The elbow motor of a robot arm stands out from a flat lid and needs a cover against knocks, dust and splashed coolant.

The datum is the motor's axis on the lid's face: x across, z up, heights outward. The motor is 90 mm square and ends 161 mm out. Its plugs face −x, and their wires come through a 20 mm hole at (−73, 48). A round boss, 36 mm across and 34 mm high, stands at (64, −45). Two posts with M5 threads at (54.5, 7) and (−58, 23) end 155 mm out.

The cover has to stay on the lid's flat face. Its edge is a band drawn tight round four circles: radius 30.6 at (−66, 41), 40.6 at (−46, −25), 30.6 at (50, 21) and 87.6 at (64, −45). A foam strip, 1 mm thick when squeezed, seals the joint. 1,200 a year, in the robot's colour.

A deep shell in one colour, 1,200 times a year, pays for an injection mould. ABS is tough and needs no paint.

The walls are 3 mm thick. The foot follows the lid's edge where the room is tight, about 0.6 mm inside it, and takes in the boss and the wire hole. On the plug side it reaches x = −96, so the wires can turn beside the motor. From there the sides lean in toward a smaller end, which lets the deep shell leave the mould.

The end is 167 mm out. Its inside clears the motor by 3 mm, and its outer edge is rounded by 12 mm so that knocks glance off.

The posts carry the cover near its end. Over each, a well 9 mm deep sinks the screw's head, with a 3 mm floor that rests on the post. The wall of the well at (54.5, 7) passes the motor's side with about 1 mm to spare, the least gap between cover and motor. The foot's plain rim presses on the foam strip, so the lid needs no screws for it.

CAD program (CadQuery, mm):

```python
"""Motor cover.

The elbow motor is motor 3. Its axis lies at x = 0, z = -115, and the lid's face at y = 19; heights run along +y.
"""

import math
import cadquery as cq

CLEARANCE = {5: 5.5}
DRAFT = 1.5
FOAM_SET = 1
MOTOR = 24  # the motor's flange
LID_FACE = 19
HOOD_WALL = 3
HOOD_EDGE = 12
BULGE_WELL = 5.5
BULGE_FOOT = [(50, -94, 30), (-66, -74, 30), (-46, -140, 40), (52, -165, 44)]  # the cover of motor 3: on its lid, and at its end
BULGE_END = [(44.5, -90, 24), (-62, -76, 24), (-34, -138, 26), (34.5, -146, 26)]
BULGE_Y = 186
BULGE_POSTS = [(54.5, -108), (-58, -92)]
BULGE_POST = 150
BULGE_SEAT = MOTOR + BULGE_POST + HOOD_WALL


def polar(r, angle, about):
    return about[0] + r * math.cos(math.radians(angle)), about[1] + r * math.sin(math.radians(angle))


def heading(a, b):
    return math.degrees(math.atan2(b[1] - a[1], b[0] - a[0]))


def grown(outline, by):
    return [(u, v, r + by) for u, v, r in outline]


def band(outline):
    """The arcs (centre, radius, from, to) of an outline, counter-clockwise; straight lines join them."""
    leave = [heading(a, b) - math.degrees(math.acos((a[2] - b[2]) / math.dist(a[:2], b[:2])))
             for a, b in zip(outline, outline[1:] + outline[:1])]
    return [(disc[:2], disc[2], leave[k - 1], leave[k - 1] + (leave[k] - leave[k - 1]) % 360) for k, disc in enumerate(outline)]


def drawn(outline, level):
    """The wire of an outline at a height."""
    arcs = [[polar(r, angle, centre) for angle in (a, (a + b) / 2, b)] for centre, r, a, b in band(outline)]
    sketch = cq.Workplane("XZ", origin=(0, level, 0)).moveTo(*arcs[-1][2])
    for start, middle, end in arcs:
        sketch = sketch.lineTo(*start).threePointArc(middle, end)
    return sketch.close().val()


def motor_cover_form(inset=0):
    foot = drawn(grown(BULGE_FOOT, -inset), LID_FACE + FOAM_SET)
    end = drawn(grown(BULGE_END, -inset), BULGE_Y - inset)
    form = cq.Workplane(obj=cq.Solid.makeLoft([foot, end], True))
    form = form.faces(">Y").edges().fillet(HOOD_EDGE - inset)

    floor = BULGE_SEAT - inset
    depth = BULGE_Y + 1 - floor
    r = BULGE_WELL + inset
    for x, z in BULGE_POSTS:  # the screws' wells
        well = cq.Solid.makeCone(r, r + depth * math.tan(math.radians(2 * DRAFT)), depth,
                                 cq.Vector(x, floor, z), cq.Vector(0, 1, 0))
        form = form.cut(cq.Workplane(obj=well))
    return form


holes = (
    cq.Workplane("XZ", origin=(0, BULGE_SEAT, 0))
    .pushPoints(BULGE_POSTS)
    .circle(CLEARANCE[5] / 2)
    .extrude(HOOD_WALL)
)

cover = motor_cover_form().cut(motor_cover_form(HOOD_WALL)).cut(holes)

result = cover
```
